A gloved operator opens and shuts this closure on a drone's 50 L spray tank at every refill, about every ten minutes, and it must keep sloshing pesticide in; the tank breathes elsewhere. The neck has an outside thread of 114 mm diameter and 3 mm pitch over its top 16 mm, above a plain 109 mm part; measured from the neck's top face, a strainer's rim of 102 mm diameter stands 1.2 mm high, and around it goes a flat rubber seal, 110.5 mm outside, 103 mm inside and 2.5 mm thick. The maker needs 400 a year.

The cap has to turn easily in a wet glove, seal on a flat ring and resist pesticide. Polypropylene does the last and moulds cleanly.

A mould that forms an inside thread needs a core that unscrews, which 400 caps a year won't repay. So the cap is moulded on a plain core and its thread is cut on a lathe. The thread stops 6 mm short of the roof. The recess for the seal takes 2 mm of that, and 4 mm are left as the tool's run-out. This is turned out to the thread's full 114 mm, because the neck's thread runs into it. About 12 mm engages the neck, four turns; to come off, the cap must rise 22 mm, a little over seven turns.

Under the 3 mm roof is a recess 110 mm across and 2 mm deep. The seal is 0.5 mm wider, so it stays in the cap when the cap comes off. Screwed right down, the roof stands 2 mm above the neck, which squeezes the seal by 0.5 mm and clears the strainer's rim. A hand won't get it there: to squeeze 1,260 mm² of solid rubber (about 4 MPa) by 20% takes 1 kN and, with friction of 0.2, some 24 N m, where a wet glove gives perhaps 8 N m. That squeezes the seal by under 0.2 mm, at about 0.26 MPa. It is ample against sloshing, but only where the faces meet, so the neck's top and the recess's floor must together be flat within 0.1 mm. The lathe can skim the recess's floor while it holds the cap for its thread.

The cap is 28 mm high and 121 mm across at its rim, or 124 mm over the ribs. There are twenty-four of these for grip, and the outside tapers 1.5° for release.

The part in CadQuery (millimetres):

```python
"""Filler cap, standing on its rim at z = 0 with the roof up. Screwed right down, it has the neck's top face at z = 23."""

import math
import cadquery as cq

FILLER_THREAD = 114
CAP_WALL = 3
SEAL_LEDGE = 2
SEAL_GAP = 2
FILLER_CAP_H = 28
FILLER_CAP_RIBS = 24


def tan(degrees):
    return math.tan(math.radians(degrees))


def turned(profile):
    """A solid of revolution about z through corners (radius, z)."""
    return cq.Workplane("XZ").polyline(profile).close().revolve(360, (0, 0, 0), (0, 1, 0))


def cap_skin(thread, height, ribs):
    """A screw cap with grip ribs, as a solid on its rim."""
    r = thread / 2 + CAP_WALL + 0.5
    skin = turned([(0, 0), (r, 0), (r - height * tan(1.5), height), (0, height)]).faces(">Z").edges().fillet(3)
    rib = cq.Solid.makeCone(2.6, 2.1, height - 4)
    grip = cq.Workplane("XY").polarArray(r - 1, 0, 360, ribs).eachpoint(lambda loc: rib.moved(loc))
    return skin.union(grip)


height = FILLER_CAP_H
ribs = FILLER_CAP_RIBS

r, roof = FILLER_THREAD / 2, height - CAP_WALL
room = turned(
    [
        (0, 0),
        (r + 0.8, 0),
        (r, 0.8),
        (r, roof - SEAL_GAP),
        (r - SEAL_LEDGE, roof - SEAL_GAP),
        (r - SEAL_LEDGE, roof),
        (0, roof),
    ]
)

result = cap_skin(FILLER_THREAD, height, ribs).cut(room)
```
